- Anchors one end of the upright cable chain between a router's carriage and its vertical slide. One piece must serve both ends: 600 a year.
- The chain is 90 x 50. Its end plate takes two M6 screws, 110 apart, 90 above the seat.
- At the carriage the seat is a horizontal shelf. The chain stands upright close above it, and the fixing screws must stay within reach.
- At the slide the seat is only the top edge of a 25 mm plate, with two M6 threads 80 apart along its middle. The chain's near side must hang 105 in front of that plate's front face.
- Chain and cables put about 4 kg on each end, and shake at 7 m/s², 250 above the screws.

An angle does both jobs if the chain may sit on either face of its upright. At the shelf it goes inside the angle, at the slide outside.

I bend it from 6 mm S235, 130 wide, with a foot of 130 and an upright of 110. The foot spans the 105 in front of the slide's plate and covers the plate's full 25. Its two 6.6 holes lie 117 out, over the middle of that edge. On the shelf the same holes are well clear of the chain, so a key gets in.

The 6 mm is there for the M6 threads in the upright, which save loose nuts behind the chain. Bending is slight. It is worst where the foot leaves the slide's plate: shaking gives 4 x 7 x 0.34 = 9.5 N m and the weight 40 x 0.13 = 5.2, together 19 MPa.

CAD program (build123d, mm):

```python
"""Z chain bracket."""

from itertools import product as crossed
from build123d import *

def pair(half, middle=0):
    return (middle - half, middle + half)


def grid(*lines):
    """Every crossing of the given coordinates; a single number stands for one line."""
    return list(crossed(*[line if isinstance(line, (tuple, list)) else (line,) for line in lines]))


CLEAR = {3: 3.4, 4: 4.5, 5: 5.5, 6: 6.6, 8: 9, 10: 11, 12: 13.5}
CARRIER_T = 6  # brackets that take M6 threads
CHAIN_EAR = 55
Z_BRACKET, Z_BRACKET_SCREWS, Z_BRACKET_EAR = (130, 130, 110), grid(117, pair(40)), 90
UP = Plane.XY
FRONT = Plane(x_dir=(0, -1, 0), z_dir=(-1, 0, 0), origin=(0, 0, 0))
HANGING = (Align.CENTER, Align.CENTER, Align.MAX)


def at(x=0, y=0, z=0, facing=UP):
    return Location(Plane(origin=(x, y, z), x_dir=facing.x_dir, z_dir=facing.z_dir))


def spots(points, facing=UP):
    return [at(*point, facing) for point in points]


def level(points, z, facing=UP):
    return [at(x, y, z, facing) for x, y in points]


def drill(d, depth, places):
    with Locations(*places):
        Cylinder(d / 2, depth, align=HANGING, mode=Mode.SUBTRACT)


def folded(corners, t, plane, start, end, radius=None, mode=Mode.ADD):
    """Bent sheet from start to end along the plane's normal. The metal lies left of the line through the corners."""
    line = [Vector(*corner) for corner in corners]
    lefts = [(b - a).normalized().rotate(Axis.Z, 90) for a, b in zip(line, line[1:])]
    other = [p + (m + n) * (t / (1 + m.dot(n))) for p, m, n in zip(line, [lefts[0], *lefts], [*lefts, lefts[-1]])]
    with BuildSketch(plane.offset(start)) as section:
        Polygon(*line, *other[::-1], align=None)
        for p, q, m, n in zip(line[1:], other[1:], lefts, lefts[1:]):
            inside, outside = (q, p) if m.cross(n).Z > 0 else (p, q)
            fillet(section.vertices().sort_by_distance(outside)[0], (radius or t) + t)
            fillet(section.vertices().sort_by_distance(inside)[0], radius or t)
    extrude(section.sketch, amount=end - start, dir=plane.z_dir, mode=mode)


w, reach, h = Z_BRACKET
with BuildPart() as bracket:
    folded([(0, h), (0, 0), (reach, 0)], CARRIER_T, Plane.XZ, *pair(w / 2))
    drill(CLEAR[6], CARRIER_T, level(Z_BRACKET_SCREWS, CARRIER_T))
    drill(6, CARRIER_T, spots(grid(0, pair(CHAIN_EAR), Z_BRACKET_EAR), FRONT))

result = bracket.part
```
